The left drive wheel of a robot vacuum swings on a sprung arm in an open well; this cover shuts the well's top against wet dust. From the floor under the robot's centre, x runs aft, y outward, z up. The well's rim lies at z 33, x −70 to 40, y 95 to 140.5, with R8 corners and a 2 mm wall. Chassis bosses for 2.9 mm thread-forming screws at that height: (−68.5, 91.6), (−29, 145.6), (45.4, 126). The wheel's top reaches z 70. The arm's 6 mm spring runs aft at y 123.5, z 66, to a chassis post at x 30 whose top is at z 71.2. A 24.4 mm motor crosses the inner wall at x −51, z 47 and moves to x −43, z 42 as the arm drops. The raised arm must stop here by a 5.2 mm boss at x 3.2, z 53.1, y 128 to 134, with 30 N. The arm's 4 mm pivot pin (x −58, z 28) ends at y 140.3 and mustn't creep out. A 4.2 mm journal lies half in the inner rim at x 28. Leads run aft along the inner side; the deck is at z 75.1. Yearly: 100,000.

A deep cup, open downward, comes straight out of a mould, so I make it in ABS with 2 mm walls and 0.6 degrees of draft. Its roof is at z 73.6, which leaves 1.6 mm over the wheel, 0.4 over the spring's post and 1.5 under the deck.

The motor's notch runs from x −64.5 to −29.5 and up to z 61. It is much wider than the motor because the motor moves 8 mm aft as the arm drops. Its edges lean 3 degrees, where the mould's halves shut on each other. Round the motor about 5 cm² would stay open and let wet dust through into the robot, so a die-cut silicone sheet of two 0.25 mm layers shuts the notch from the inner side. It reaches from x −68 to −25.5 and from z 65 down to z 24, and below z 35 it starts at x −64, beside the screw's ear. Above the rim its edges are stuck to the cover with silicone-acrylic tape, as common glue doesn't hold on silicone. Along the same edges silicone adhesive joins the layers.

The sheet has a 10 mm hole at x −46.6, z 44.8, midway on the motor's path, and in each layer sixteen slits from there out to a radius of 17 mm, which is as far as the motor reaches. The motor's centre is never more than 4.8 mm from the hole's, so the motor always overlaps the hole's edge by at least 12.2 − 4.8 − 5 = 2.4 mm, and the tongues stay bent along it. The tongues narrow toward their tips, so they part as they bend, and one layer alone would leave about 1 cm² open between them. The second layer's slits therefore lie midway between the first's, and its tongues cover the gaps. Flat tongues on a round motor still leave some 0.1 cm² open. In each layer the slit that points down, or most nearly so, runs on through the lower edge, so that the cover still goes on from above, over the motor. The fitter then lifts the arm, turns all the tongues inward, away from the tyre, and tucks the lower edge into the 1 mm gap between the chassis' wall and the cradle of the drop switch. The motor presses that switch's lever through the tongues, 0.5 mm sooner.

A rib hangs from the roof as the arm's stop, 2.4 mm thick at its root and 1.8 at its tip; 30 N over the tip is about 3 MPa. A tab reaches down to z 26 across the end of the pivot pin, 0.6 mm away, so the pin needs no clip. The rim has the upper half of the journal's seat, at 4.4 mm.

Three 2 mm ears take the screws, and two forks on the inner side hold the leads.

CAD program (CadQuery, mm):

```python
"""Left wheel housing. It is drawn as the right one, with y outward, and mirrored at the end, so in the result outward is -y."""

from math import atan2, cos, degrees, hypot, radians, sin, tan
import cadquery as cq

THIN = 2.0
DRAFT, TALL_DRAFT, SHUT_DRAFT = 1.0, 0.6, 3.0  # the last at edges where the mould's halves shut on each other
PLAY = 0.2
CLEAR_D = 3.2
SMALL_BOSS_D = 5.2
RIB = 1.4
CASE_SCREW_R = 18.4
WHEEL_R = 35
ARM_PIVOT = (-58, 28)
PIVOT_D = 4
ARM_SPRING_Y = 123.5
WELL_X, WELL_Y, WELL_ROUND, SEAT_Z, HOUSING_TOP_Z = (-70, 40), (95, 140.5), 8, 33, 73.6
HOUSING_SCREWS = [(-68.5, 91.6), (-29, 145.6), (45.4, 126)]
LEAD_FORKS, FORK_Y, FORK_Z = (-24, 20), 91.4, 68.9  # for the leads that pass the wheels
BRUSH_PIVOT = (28, SEAT_Z)
BRUSH_PIVOT_D = 4.2


def lean(height, angle=TALL_DRAFT):
    return height * tan(radians(angle))


def block(x0, x1, y0, y1, z0, z1, taper=DRAFT):
    """A rectangular block from z0 to z1. It narrows toward z1 by the taper."""
    return (
        cq.Workplane("XY", origin=((x0 + x1) / 2, (y0 + y1) / 2, z0))
        .rect(x1 - x0, y1 - y0)
        .extrude(z1 - z0, taper=taper)
    )


def well(inset, top_z, edge):
    """The rounded well from the seat up to top_z, where edge rounds its end."""
    plan = (
        cq.Sketch()
        .rect(WELL_X[1] - WELL_X[0] - 2 * inset, WELL_Y[1] - WELL_Y[0] - 2 * inset)
        .vertices()
        .fillet(WELL_ROUND - inset)
    )
    return (
        cq.Workplane("XY", origin=(sum(WELL_X) / 2, sum(WELL_Y) / 2, SEAT_Z))
        .placeSketch(plan)
        .extrude(top_z - SEAT_Z, taper=TALL_DRAFT)
        .faces(">Z")
        .edges()
        .fillet(edge)
    )


def motor_notch():
    """A slit silicone sheet, a piece of its own, is taped over this on the inner side."""
    return block(-64.5, -29.5, WELL_Y[0] - 2, WELL_Y[0] + 5, SEAT_Z, 61, SHUT_DRAFT)


def make_right_wheel_housing():
    stop_x = CASE_SCREW_R * cos(radians(80))
    stop_z = CASE_SCREW_R * sin(radians(80)) + WHEEL_R

    housing = well(0, HOUSING_TOP_Z, 3)
    for (x, y), (dx, dy) in zip(HOUSING_SCREWS, ((2, 9), (0, -6), (-6, 0))):
        housing = housing.union(
            cq.Workplane("XY", origin=(x + dx / 2, y + dy / 2, SEAT_Z))
            .slot2D(hypot(dx, dy) + 8, 8, degrees(atan2(dy, dx)))
            .extrude(THIN)
        )

    # a tab that shuts the pivot pin in
    tab_x0, tab_x1 = ARM_PIVOT[0] - 2.5, ARM_PIVOT[0] + 2.5
    housing = housing.union(
        block(tab_x0, tab_x1, WELL_Y[1] - 1.1, WELL_Y[1] + 1.9, SEAT_Z, SEAT_Z + THIN, 0)
    ).union(
        block(tab_x0, tab_x1, WELL_Y[1] + 0.3, WELL_Y[1] + 1.9, SEAT_Z, ARM_PIVOT[1] - PIVOT_D / 2)
    )

    # forks for the leads
    spread = lean(HOUSING_TOP_Z - SEAT_Z)
    fork_end = WELL_Y[0] + 1.2
    slit = block(*WELL_X, FORK_Y + RIB, WELL_Y[0] + 3, HOUSING_TOP_Z, FORK_Z)
    for x in LEAD_FORKS:
        fork = block(
            x - RIB / 2 - spread, x + RIB / 2 + spread,
            FORK_Y - spread, fork_end + spread,
            SEAT_Z, HOUSING_TOP_Z, TALL_DRAFT,
        )
        housing = housing.union(fork.cut(slit))

    housing = housing.cut(well(THIN, HOUSING_TOP_Z - THIN, 1))
    housing = housing.union(
        block(
            stop_x - 1.2, stop_x + 1.2,
            ARM_SPRING_Y + 4.5, WELL_Y[1] - 1.2,
            HOUSING_TOP_Z - 1.5, stop_z + SMALL_BOSS_D / 2 + 0.1,
        )
    )
    housing = housing.cut(motor_notch())

    screw_holes = (
        cq.Workplane("XY", origin=(0, 0, SEAT_Z))
        .pushPoints(HOUSING_SCREWS)
        .circle(CLEAR_D / 2)
        .extrude(THIN)
    )
    brush_hole = (
        cq.Workplane("XZ", origin=(BRUSH_PIVOT[0], WELL_Y[0] + 3, BRUSH_PIVOT[1]))
        .circle((BRUSH_PIVOT_D + PLAY) / 2)
        .extrude(4)
    )
    return housing.cut(screw_holes).cut(brush_hole)


result = make_right_wheel_housing().mirror("XZ")
```
